A switch box of less than 1 kg stands over the turning shaft of an air drive, on a bridge held by two of these feet, one on each side; that makes 6,000 a year. From the shaft's axis on the drive's top face, each foot is bolted to two M5 threads 40 mm out and 30 mm apart, and the bridge's leg rests against it with its inner face 26 mm out. Two M5 screws, 17 mm either side of the middle and 17.5 mm up, clamp the leg from outside, where nobody can hold a nut behind it; the underside of the bridge is 28 mm up, and the place is damp at times.

The load is light, so 2 mm DC01 sheet, laser cut and bent once, is stiff enough. Powder coating keeps off rust.

The foot is an L, 50 mm wide. Its base runs out to 52 mm from the shaft's axis and has two 6 mm holes, which give the M5 bolts 0.5 mm of play all round to centre the box. The upright stands 25 mm high, 3 mm under the bridge, with its outer face at 26 mm, flat against the leg.

Since no spanner reaches behind the upright, it has two 6.4 mm holes for pressed-in M5 clinch nuts. Their lower edge is at 14.3 mm, well above the bend, so the sheet round them stays flat. The free corners are rounded to 3 mm.

CAD program (OpenSCAD, mm):

```openscad
// Bracket foot.

$fn = 96;

TOP_X = 15;
TOP_Y = 40;
SHEET = 2;
BEND_R = 1;
BRACKET_W = 50;
BRIDGE_Y = 28;
FOOT_Y = 52;
FOOT_H = 25;
CLAMP_X = 17;
CLAMP_Z = 17.5;
FOOT_HOLE = 6;
CLINCH_HOLE = 6.4;
CORNER_R = 3;
eps = 0.01;

y = BRIDGE_Y - SHEET;
r = BEND_R;

// Points of an arc about c, from angle a to angle b.
function arc(c, radius, a, b, n = $fn / 4) =
    [for (i = [0 : n]) let (t = a + (b - a) * i / n) c + radius * [cos(t), sin(t)]];

// The side view, y to the right and z up.
module contour() {
    bend = [y + r, SHEET + r];
    polygon(concat(
        [[FOOT_Y, 0], [FOOT_Y, SHEET]],
        arc(bend, r, 270, 180),
        [[y, FOOT_H], [y - SHEET, FOOT_H]],
        arc(bend, r + SHEET, 180, 270)
    ));
}

// What rounding takes off a corner; the origin is the centre of the arc.
module corner() {
    linear_extrude(SHEET + 2 * eps)
        difference() {
            square(CORNER_R + 1);
            circle(CORNER_R);
        }
}

difference() {
    rotate([90, 0, 90])
        linear_extrude(BRACKET_W, center = true)
            contour();

    for (side = [0, 1]) mirror([side, 0, 0]) {
        // rounded corners of the foot and of the upright
        translate([BRACKET_W / 2 - CORNER_R, FOOT_Y - CORNER_R, -eps])
            corner();
        translate([BRACKET_W / 2 - CORNER_R, y + eps, FOOT_H - CORNER_R])
            rotate([90, 0, 0])
                corner();

        translate([TOP_X, TOP_Y, -eps])
            cylinder(d = FOOT_HOLE, h = SHEET + 2 * eps);
        translate([CLAMP_X, y + eps, CLAMP_Z])
            rotate([90, 0, 0])
                cylinder(d = CLINCH_HOLE, h = SHEET + 2 * eps);
    }
}
```
